Job: hold a leaf spring up against its seat when a prosthetic foot is unloaded, and be the fulcrum it rocks on at heel strike.

The block stands on a flat aluminium plate. Above it is the underside of the spring, 40 mm wide. At the working point, 84 mm ahead of the ankle axis, the free height is 17 mm, and it opens toward the heel at 6.7 degrees. Screws stand 24.5 mm off centre on both sides, and a slot in the plate begins 20 mm behind the working point.

Unloaded, it should press with roughly 900 N, so that the spring has no play. At heel strike it takes 2.7 kN, once a step. The place is damp and can't be reached without taking the plate off. Yearly need: 300.

Preload and fulcrum both come from one block of NBR, 90 Shore A, sawn from a bevelled strip and glued to the plate.

The plan is 24 x 25 mm, which stays clear of the slot and the screws. At heel strike that gives 2700 / 600 = 4.5 MPa, moderate for hard rubber.

The top slopes with the spring, from 16.8 mm at the front to 19.6 mm at the back, so the whole face bears at once. It is about 1.2 mm higher than the room, and screwing the plate on squeezes it by that much. I expect about 950 N from this, to be tested, together with what is left once the rubber has taken its set. The slope is in the strip's section, so one straight cut to width finishes each block.

The part in CadQuery (millimetres):

```python
"""Heel bumper. Rubber of 90 Shore A. It holds the unloaded leaf spring against its seat with 950 N, and bears 4.5 MPa at heel strike.

Its origin is on the plate at the working point, 84 mm ahead of the ankle axis; x points to the heel, z up.
"""

import cadquery as cq

BUMPER_L = 24
BUMPER_W = 25
BUMPER_H = (16.8, 19.6)


def bumper_outline():
    half, (front, back) = BUMPER_L / 2, BUMPER_H
    return [(-half, 0), (half, 0), (half, back), (-half, front)]


result = cq.Workplane("XZ").polyline(bumper_outline()).close().extrude(BUMPER_W / 2, both=True)
```
